A small solar car built by pupils has a frame of upright rails. This is one of the two outer ones. It carries an end of both axles. Positions are along the car from the driven axle, at axle height.

- Driven axle, 4 mm, turns at 0. Its position sets the depth of a module 0.5 gear mesh.
- Free axle, 4 mm, rolls at 182.
- M4 frame screws pass at -42 and 56, against 10 mm spacers on the inner face.
- An M4 stud is clamped at 84.
- A motor's 6.2 mm rear boss enters from inside at 28. The motor is centred elsewhere.
- A deck rests on the top edge from 49 to 189, 8 mm above the axle centres.
- Load: 50 N down at 96. Side pushes are mostly taken elsewhere.
- Sun outdoors, damp storage.
- 3,000 a year.

Every feature lies on one line, so a sawn and drilled strip does the job and needs no mould. ASA stands up to sunlight.

The deck is 8 mm above the axles, which makes the strip 16 mm high with its holes on the centre line. At 3 mm thick, 50 N at 96 gives 50 x 96 x 86 / 182 = 2,270 N mm over 128 mm³, or 18 MPa, well below ASA's yield of about 45.

The strip runs from -49 to 189, 7 mm past each end hole. The driven axle gets a 4.1 mm hole for the sake of the mesh. The free axle, both frame screws and the stud get 4.2. The axles turn directly in the plastic: 26 N on 4 x 3 mm is only 2 MPa.

The motor boss gets 6.5 mm, so it does not fight the seat that centres it. These holes have 0.3 mm lead-ins on the inner face, where boss and spacers meet the rail. There is also a spare 3 mm hole at -14.

CAD program (FreeCAD, mm):

```python
"""Near rail."""

import FreeCAD as App
import Part
from FreeCAD import Vector

GRID = 14
STRIP_W = 16
STRIP_T = 3
PERFORATION = 3
FIT_HOLE = 4.2
LEAD_IN = 0.3
WHEELBASE = 13 * GRID
CROSS_X = (-3 * GRID, 4 * GRID)
SPARE_X, MOTOR_X, SIDE_X = -GRID, 2 * GRID, 6 * GRID
RAIL_X0 = CROSS_X[0] - GRID / 2
OUTER_RAIL_L = 17 * GRID
AXLE_HOLE = 4.1  # the driven axle's bearings, which set the depth of the output mesh
REAR_BOSS_HOLE = 6.5
SPARE_HOLES = [(SPARE_X, PERFORATION)]
CROSS_SEATS = [(x, FIT_HOLE) for x in CROSS_X]
OUTER_SEATS = CROSS_SEATS + [(0, AXLE_HOLE), (SIDE_X, FIT_HOLE), (WHEELBASE, FIT_HOLE)]
NEAR_SEATS = OUTER_SEATS + [(MOTOR_X, REAR_BOSS_HOLE)]
x0 = RAIL_X0
length = OUTER_RAIL_L
holes = SPARE_HOLES
seats = NEAR_SEATS

strip = Part.makeBox(length, STRIP_W, STRIP_T, Vector(x0, -STRIP_W / 2, 0))
for x, d in holes + seats:
    strip = strip.cut(Part.makeCylinder(d / 2, STRIP_T, Vector(x, 0, 0)))
for x, d in seats:
    r = d / 2 + LEAD_IN
    # a 90 degree countersink is as deep as its radius
    strip = strip.cut(Part.makeCone(0, r, r, Vector(x, 0, STRIP_T - r)))

result = strip
Part.show(result)
```
